Between a pipette's volume dial and its fastest digit drum the speed must rise five times. Both gears turn on the same axis, so a loose double gear beside them has to make the step, in two stages.

It turns on a fixed steel pin of Ø1.5, 7.35 mm from that axis. Heights are from the plate that holds the pin:
- plate boss round the pin: Ø3.2, up to 0.5 mm
- drum's gear, driven: 14 teeth, module 0.35, from -0.3 to 2.3 mm
- dial's gear, driving: 30 teeth, module 0.35, from 2.6 to 5.9 mm
- underside of the dial's cup, which overhangs the pin: 5.9 mm

The housing wall is 5.7 mm from the pin's centre. The dial's gear brings an estimated 28 N mm at most. No grease can be renewed here, and the pipette is steamed at 121 °C. 50,000 a year.

With 7.35 mm between centres and module 0.35, each pair shares 42 teeth. That gives 12 against the dial's 30 and 28 against the drum's 14: 2.5 × 2 = 5.

The 28-tooth gear lies from 0.5 to 2.2 mm, within the drum's teeth and 0.4 mm below the dial's gear. Its tips reach 5.25 mm from the pin and clear the wall. The 12 teeth go on up to 5.6 mm and mesh over 3.0 mm. The cup 0.3 mm above keeps the gear on its pin, so no clip is needed.

The small teeth carry most. At the dial gear's pitch radius the force is 28 / 5.25 = 5.3 N. With a form factor of 0.245, a tooth bends with 5.3 / (3.0 × 0.35 × 0.245) = 21 MPa, well within PEEK's strength. PEEK also runs dry on the steel pin and stands the steam.

The bore is 1.58 mm. Both sets of teeth are moulded in one mould half, which keeps them in line.

The model, in build123d:

```python
"""Lay gear."""

import math
from build123d import *

PIN_D = 1.5
MODULE = 0.65
FINE_MODULE = 0.35
LAY_TEETH = (12, 28)
GEAR_T, GEAR_W, LAY_BOSS, LAY_ANGLE, LAY_PIN_L = 2.4, 2.3, 0.5, 66, 8


def gear(teeth, phase, kept=None, module=MODULE, addendum=0.9, thinned=0.1):
    """The outline of an involute gear, with all its teeth or only those that are kept."""
    pitch = module * teeth / 2
    base, root, tip = pitch * math.cos(math.radians(20)), pitch - 1.2 * module, pitch + addendum * module
    involute = lambda r: math.tan(a := math.acos(min(base / r, 1))) - a
    half = lambda r: (math.pi / 2 - thinned / module) / teeth + involute(pitch) - involute(r)
    point = lambda r, side: (r * math.cos(half(r)), side * r * math.sin(half(r)))
    with BuildSketch() as tooth:
        with BuildLine():
            for side in (1, -1):
                ThreePointArc(point(base, side), point((base + tip) / 2, side), point(tip, side))
            Line(point(tip, 1), point(tip, -1))
            Polyline(point(base, 1), point(root - 0.2, 1), point(root - 0.2, -1), point(base, -1))
        make_face()
    with BuildSketch() as wheel:
        Circle(root)
        with Locations([Rot(Z=phase + 360 * k / teeth) for k in kept or range(teeth)]):
            add(tooth.sketch)
    return wheel.sketch


def fine_gear(teeth, bottom, top, phase=LAY_ANGLE):
    extrude(gear(teeth, phase, module=FINE_MODULE, addendum=1, thinned=0.045).moved(Pos(0, 0, bottom)), top - bottom)


small, large = LAY_TEETH
with BuildPart() as lay:
    fine_gear(large, LAY_BOSS, GEAR_W - 0.1, LAY_ANGLE + 180 / large)
    fine_gear(small, GEAR_W - 0.1, LAY_PIN_L - GEAR_T, LAY_ANGLE + 180 / small)
    Hole(PIN_D / 2 + 0.04)

result = lay.part
```
